Behind the piston of a miniature gripper, this part clamps the piston to its stem and carries the magnet that the position switches read. Distances run back from the floor of the piston's rear recess.

- Recess: 7.0 mm diameter, 0.3 mm deep.
- Ring magnet: 10 × 7 × 1.5 mm, brittle, to be carried without clamping force.
- Screw: countersunk M3, 90° head of 6.72 mm, with 2.0 kN of preload. One end of the stroke adds a jolt of up to 1.65 kN.
- The cylinder bore is 12 mm. At the end of the stroke its cap is 3.1 mm from the datum, and the washer must not touch it.
- The magnet's field must reach switches outside the cylinder.
- The yearly need is 1,000.

Clamping force must pass the magnet by, so it runs through a hub. The hub is 6.8 mm in diameter and 2.0 mm long: 0.3 mm for the recess, 1.5 mm for the magnet and 0.2 mm to spare. The magnet is held loosely between piston and rim. The hub's end face carries the screw's 2.0 kN at about 2,000 / 25 = 80 MPa, or 146 MPa with the whole jolt on top.

I turn it from 6061-T6. Aluminium is strong enough for that pressure and, unlike steel, does not draw the field away from the switches.

The rim is 11 mm across, which covers the magnet and clears the bore by 0.5 mm a side. It is 0.8 mm thick, so the washer totals 2.8 mm and stays 0.3 mm short of the cap. The countersink is 6.9 mm wide and takes the screw head just below the surface.

The part in OpenSCAD (millimetres):

```openscad
// Magnet washer. Along z from the end of its hub, which carries the magnet and pilots in the piston.

$fn = 96;

RECESS_DEPTH = 0.3;
SCREW_HOLE = 3.2;
MAGNET_T = 1.5;
MAGNET_PLAY = 0.2;
WASHER_D = 11;
WASHER_T = 0.8;
HUB_D = 6.8;
HEAD_SEAT_D = 6.9;
TURNED_EDGE = 0.15;
HUB_L = RECESS_DEPTH + MAGNET_T + MAGNET_PLAY;

top = HUB_L + WASHER_T;
seat_depth = (HEAD_SEAT_D - SCREW_HOLE) / 2;  // 90 degree countersink

module washer() {
    rotate_extrude()
        polygon([
            // hub
            [SCREW_HOLE / 2, 0],
            [HUB_D / 2 - TURNED_EDGE, 0],
            [HUB_D / 2, TURNED_EDGE],
            [HUB_D / 2, HUB_L],
            // washer
            [WASHER_D / 2, HUB_L],
            [WASHER_D / 2, top - TURNED_EDGE],
            [WASHER_D / 2 - TURNED_EDGE, top],
            // seat of the screw head
            [HEAD_SEAT_D / 2, top],
            [SCREW_HOLE / 2, top - seat_depth]
        ]);
}

washer();
```
